The rods of a picking robot's forearms pivot on ball studs, 3,600 a year. Measured from the ball's centre, the stud's mounting face lies 24 mm away; it has a 10 H7 locating bore, 4 mm deep, and an M8 thread below it to 19 mm. A plastic-lined cup with a 16.1 mm seat sits on the ball from the outside, its 26 mm rim reaching 1 mm past the ball's centre toward the face, and swings up to 40° to each side. The rod loads the ball sideways with up to 1,190 N, or 1,800 N in a crash, millions of times, without grease and under cleaning water.

A dry plastic seat needs a hard, smooth ball that does not rust. I turn the stud from 17 mm hexagon bar in stainless 420, induction harden ball and neck, and grind the ball to 16 h5.

The neck is 8 mm, which leaves the cup's rim room at 40°. Its weakest section lies 11 mm from the ball's centre: 1,190 N × 11 mm / 50.3 mm³ = 260 MPa, and 394 MPa in a crash. Hardened 420 bears that, and a 2.5 mm blend at each end of the neck keeps the notch mild.

Below the neck the stock's hexagon stays, 6 mm high, as shoulder and spanner grip. A 10 mm pilot, 3 mm long, locates the ball and keeps shear off the M8 thread.

CAD program (CadQuery, mm):

```python
"""Ball stud."""

import math
import cadquery as cq

ROD_SPACING = 110
PITCH = {3: 0.5, 4: 0.7, 5: 0.8, 6: 1, 8: 1.25, 12: 1.75}
PILOT_PLAY = 0.03
ARM_W = 62
BALL_D, BALL_NECK, STUD_HEX, STUD_HEX_H, STUD_THREAD = 16, 8, 17, 6, 14
STUD_PILOT, STUD_PILOT_L = 10, 3  # locates the ball and takes the shear off the thread
STUD_REACH = (ROD_SPACING - ARM_W) / 2
STUD_SHOULDER = -STUD_REACH - STUD_PILOT_L
BLEND = 2.5  # radius at both ends of the neck


def stud_end(d, z, length):
    """The section of a threaded end that points down from a shoulder at z: relief, thread and chamfer."""
    depth = 0.7 * PITCH[d]
    root, relief = d / 2 - depth, 1.6 if depth < 0.8 else 2.5
    return [(root, z), (root, z - relief), (d / 2, z - relief), (d / 2, z - length + depth), (root, z - length), (0, z - length)]


def stud_section():
    """Half the stud's section, with a ball at the origin, blended into its neck."""
    ball, neck, collar = BALL_D / 2, BALL_NECK / 2, STUD_HEX_H - STUD_REACH
    rim, pilot = STUD_HEX / 2 + 1.5, (STUD_PILOT - PILOT_PLAY) / 2

    # centre of the blend between ball and neck
    blend_x = neck + BLEND
    blend_z = -math.sqrt((ball + BLEND) ** 2 - blend_x ** 2)
    touch = ball / (ball + BLEND)

    # the neck meets the 45 degree collar at collar + 6
    foot = collar + 6
    setback = BLEND * math.tan(math.radians(22.5))
    slant = setback * math.sqrt(0.5)

    return (
        cq.Workplane("XZ")
        .moveTo(0, ball)
        .threePointArc((ball, 0), (blend_x * touch, blend_z * touch))
        .tangentArcPoint((neck, blend_z), relative=False)
        .lineTo(neck, foot + setback)
        .tangentArcPoint((neck + slant, foot - slant), relative=False)
        .lineTo(rim, collar)
        .lineTo(rim, -STUD_REACH)
        .lineTo(pilot, -STUD_REACH)
        .lineTo(pilot, STUD_SHOULDER)
        .polyline(stud_end(8, STUD_SHOULDER, STUD_THREAD), includeCurrent=True)
        .close()
    )


hexagon = (
    cq.Workplane("XY")
    .polygon(6, STUD_HEX / math.cos(math.pi / 6))
    .extrude(2 * STUD_REACH, both=True)
)

result = stud_section().revolve(360, (0, 0, 0), (0, 1, 0)).intersect(hexagon)
```
